The shaft of a ball screw turns in two bearings and drives a nut along itself. All positions run from the motor end.

- 0 to 15 mm: clamp coupling, 8 mm h7.
- 15 to 51 mm: fixed bearing, 10 mm h6, with M10 x 1 for its lock nut up to 31 mm. The bearing's thrust face is at 51 mm.
- 240 to 250 mm: 608 bearing, 8 mm h6, with a circlip groove 7.6 mm across from 247 to 247.9 mm.
- Between the bearings: a nut with 2.381 mm balls on a 12.3 mm circle, right-hand lead 4 mm, bore 12.8 mm, and a rubber wiper at each end. It must be able to run the full length.
- The nut is loaded from the 608 end, off a sleeve 9.8 mm outside and 8.1 mm inside.
- Load: 4 kN of thrust either way for a million turns, with 2.83 N m at the coupling, up to 3,000 rpm; 6.7 kN at standstill.
- 20,000 a year.

Only the raceway and the thrust shoulder have to be hard; the lock nut's thread should stay soft. 100Cr6 has the carbon for induction hardening just where it is wanted. The ends are turned and the groove chased, the seats are ground between centres, and the raceway is lapped last.

The crests finish at 11.95 mm, inside the nut's 12.8 mm bore, with edges rounded to 0.25 mm. Two 1.28 mm arcs form the groove, so it carries thrust both ways, with a relief at the root, 9.5 mm across.

The groove runs out at both ends to give tool and lap a free path. It cuts the thrust shoulder from 26 mm² to about 14.5 mm², which means 460 MPa at 6.7 kN, and it leaves a line 0.25 mm deep on the 10 mm seat. I accept both, but only with a hard shoulder: soft 100Cr6 yields at about 400 MPa, so the hardening starts at 46 mm, on the seat.

At the 608 end, a 10 mm shoulder pushes the sleeve out, and a 30 degree taper lifts the balls and wipers onto the raceway. At 2.83 N m the 8 mm stub sees about 28 MPa.

The part in build123d (millimetres):

```python
"""Screw shaft."""

from math import atan, cos, degrees, pi, radians, sin, tan
from build123d import *

LEAD = 4
BALL_CIRCLE = 12.3
ARCH_R = 1.28
ARCH_RADIAL, ARCH_ACROSS = 0.063, 0.053  # each arc's centre beyond the ball's: 0.042 of axial play
LEAD_ANGLE = degrees(atan(LEAD / (pi * BALL_CIRCLE)))
SHAFT_D, SHAFT_L = 12, 250
CREST_D, CREST_R = SHAFT_D - 0.05, 0.25  # as lapped
ROOT_D, ROOT_W = 9.5, 0.6  # relief along the groove's root
FLANK_START, FLANK_END = 23, 73  # the arch between relief and crest, in degrees from the root
STUB_D, STUB_L = 8, 15  # h7, for a clamp coupling
SEAT_D, SEAT_L = 10, 36  # h6, for a BK10 or FK10 fixed support
LOCK_L = 16
JOURNAL_D, JOURNAL_L = 8, 10  # h6, for the 608 bearing of a BF10 support
BEARING_W = 7
RING_GROOVE_D, RING_GROOVE_W = 7.6, 0.9  # DIN 471, 8 x 0.8
NOSE_D, NOSE_ANGLE = 10, 30  # the floating end's taper lifts balls and wipers off a 9.8 x 8.1 loading sleeve
CENTRE_D, CENTRE_ANGLE = 2.65, 60  # DIN 332 A 1.25 x 2.65
PILOT_D, PILOT_L = 1.25, 2.8
CHAMFER = 0.5
LOCK_CHAMFER, THRUST_CHAMFER = 0.7, 0.2
RACE_START, RACE_END = STUB_L + SEAT_L, SHAFT_L - JOURNAL_L
NOSE_L = (CREST_D - NOSE_D) / 2 / tan(radians(NOSE_ANGLE))
WINDOW_Z = 11
WINDOW_ANGLE = -27
GROOVE_Z = WINDOW_Z + LEAD / 2 - LEAD * WINDOW_ANGLE / 360  # where the nut's groove crosses +x, from the seating face of its flange
NUT_AT = 165  # the flange's seating face, from the drive end


def groove_near(z, through=GROOVE_Z):
    """The nearest height to z at which the groove crosses +x."""
    return through + LEAD * round((z - through) / LEAD)


SHAFT_GROOVE_Z = groove_near(STUB_L + LOCK_L + LEAD / 2, NUT_AT + GROOVE_Z)


def one_turn(section):
    """One turn of a section drawn in (radius, across the groove)."""
    with BuildPart() as turn:
        with BuildSketch(Plane.XZ.rotated((LEAD_ANGLE, 0, 0))):
            add(section)
        with BuildLine():
            Helix(LEAD, LEAD, BALL_CIRCLE / 2)
        sweep(is_frenet=True)
    return turn.part


def flank(angle, side, beyond=0):
    """The arch's upper flank in that section, so many degrees from its root; side is -1 in the shaft, 1 in the nut."""
    centre = Vector(BALL_CIRCLE / 2 - side * ARCH_RADIAL, -ARCH_ACROSS)
    return centre + Vector(side * cos(radians(angle)), sin(radians(angle))) * (ARCH_R + beyond)


def shaft_groove():
    """Root relief, arch, and the round into the crest."""
    top = flank(FLANK_END, -1, CREST_R) + Vector(CREST_R, 0)
    with BuildSketch() as section:
        with BuildLine():
            Polyline((ROOT_D / 2, 0), (ROOT_D / 2, ROOT_W / 2), flank(FLANK_START, -1))
            RadiusArc(flank(FLANK_START, -1), flank(FLANK_END, -1), ARCH_R)
            RadiusArc(flank(FLANK_END, -1), top, -CREST_R)
            Line(top, (BALL_CIRCLE / 2 + ARCH_R, 0))
            mirror(about=Plane.XZ)
        make_face()
    return section.sketch


steps = [(STUB_D, 0, STUB_L), (SEAT_D, STUB_L, RACE_START), (CREST_D, RACE_START, RACE_END), (JOURNAL_D, RACE_END, SHAFT_L)]
turn = one_turn(shaft_groove())
with BuildPart() as shaft:
    for d, start, end in steps:
        with BuildSketch(Plane.XY.offset(start)):
            Circle(d / 2)
        extrude(amount=end - start)
    stub, lock, thrust, nose, journal = [level.sort_by(SortBy.RADIUS)[-1] for level in shaft.edges().filter_by(GeomType.CIRCLE).group_by(Axis.Z)]
    chamfer(nose, (CREST_D - NOSE_D) / 2, NOSE_L, reference=shaft.faces().filter_by(Plane.XY).sort_by(Axis.Z)[-2])
    chamfer([stub, journal], CHAMFER)
    chamfer(lock, LOCK_CHAMFER)
    chamfer(thrust, THRUST_CHAMFER)
    with BuildSketch(Plane.XY.offset(RACE_END + BEARING_W)):
        Circle(JOURNAL_D / 2)
        Circle(RING_GROOVE_D / 2, mode=Mode.SUBTRACT)
    extrude(amount=RING_GROOVE_W, mode=Mode.SUBTRACT)
    with Locations(Plane.XY, Plane.YX.offset(-SHAFT_L)):
        Cone(CENTRE_D / 2, 0, CENTRE_D * cos(radians(CENTRE_ANGLE / 2)), align=(Align.CENTER, Align.CENTER, Align.MIN), mode=Mode.SUBTRACT)
        Cylinder(PILOT_D / 2, 2 * PILOT_L, mode=Mode.SUBTRACT)
    # The groove's root lies just under the fixed seat, and runs on over it as a fine line.
    turns = int((RACE_END - SHAFT_GROOVE_Z) / LEAD) + 2
    with Locations([(0, 0, SHAFT_GROOVE_Z + k * LEAD) for k in range(turns)]):
        add(turn, mode=Mode.SUBTRACT)

result = shaft.part
```
